A cleaning robot has a folded steel tub with a lift-off cover. This piece closes the joint along the right side. Lengths run from the hull's middle, nose negative; heights from the ground.
- Tub wall: 2 mm thick, upper edge at 159.7, inside length ±280 with sharp corners.
- Cover: underside at 198.8, falling 16 over the last 48 mm to the nose at -282. Its foam, 6 mm thick, must be squeezed to 4.
- Cover screws: three M4 rivet nuts, 6 mm shank, at -145, 0 and 145, height 170.
- Handle: 10 mm threads at -45 and 87, height 151, with 30 mm washers inside. It takes 340 N, 50 mm out from the wall.
- Power socket: 16 mm thread at -246, height 145.
- Water jets, wet storage. 2,500 a year.

The joint must keep out jets, so I make one flat strip of 1.5 mm stainless, laser cut, that can be welded to the tub all along its edge. It laps 9.7 mm down inside the wall. With no bends it runs right into the sharp corners and stops 0.1 mm short, a gap that a laser seam can close.

Its top edge is at 194.8, which leaves the foam its 4 mm, and slopes down with the cover at the nose.

The handle puts 340 × 0.05 = 17 N m into the wall. A tab therefore reaches down to 132, below the washers, and makes the wall 3.5 mm thick there. A second tab does the same round the socket. Holes for handle and socket are 1 mm over the threads, so the tub's own holes do the locating.

CAD program (CadQuery, mm):

```python
"""Right rim. A side of the lap strip that the cover slides over. It is flat and runs right into the tub's sharp corners. Its top edge presses the cover's seal;
its tabs double the wall at handle and socket"""

import cadquery as cq

SIDES = (1, -1)  # right, left
RIVET_NUT_D = 6  # closed-end rivet nut M4
HULL_W, HULL_L = 240, 564
TOP = 200
TUB_T, COVER_T, RIM_T = 2, 1.2, 1.5
FOAM_SEAT = 4
WALL_X, END_Y = HULL_W / 2, HULL_L / 2
IN_X = WALL_X - TUB_T
IN_Y = END_Y - TUB_T
NOSE_L, NOSE_DROP = 48, 16
RIM_Z0, RIM_LAP, RIM_TOP = 132, 150, TOP - COVER_T - FOAM_SEAT  # lap strip behind the seam
RIM_NOSE, RIM_GAP, RIM_TAB = RIM_TOP - NOSE_DROP + 1, 0.1, 20  # its top at the nose, the gap at its butts, and how far a tab reaches past a hole
COVER_SCREW_Y, COVER_SCREW_Z = (-145, 0, 145), 170
OUTLET_Y, OUTLET_Z, OUTLET_THREAD = 246, 145, 16  # brush sockets, front right and rear left
HANDLE_Y = 21
HANDLE_Z = 151
HANDLE_SPAN = 132
ROD_HOLE = 10.4
HANDLE_SPOTS = [(HANDLE_Y + s * HANDLE_SPAN / 2, HANDLE_Z) for s in SIDES]

end = IN_Y - RIM_GAP
tabs = [(-OUTLET_Y, RIM_TAB), (HANDLE_Y, HANDLE_SPAN / 2 + RIM_TAB)]
low = [p for at, half in tabs for p in ((at - half - 6, RIM_LAP), (at - half, RIM_Z0), (at + half, RIM_Z0), (at + half + 6, RIM_LAP))]
edge = [(-end, RIM_LAP), *low, (end, RIM_LAP), (end, RIM_TOP), (NOSE_L - END_Y, RIM_TOP), (RIM_T - IN_Y, RIM_NOSE), (-end, RIM_NOSE)]

result = (
    cq.Workplane("YZ", origin=(IN_X, 0, 0))
    .polyline(edge)
    .close()
    .extrude(-RIM_T)
    .pushPoints([(y, COVER_SCREW_Z) for y in COVER_SCREW_Y])
    .hole(RIVET_NUT_D + 0.1)
    .pushPoints(HANDLE_SPOTS)
    .hole(ROD_HOLE + 0.6)
    .pushPoints([(-OUTLET_Y, OUTLET_Z)])
    .hole(OUTLET_THREAD + 1)
)
```
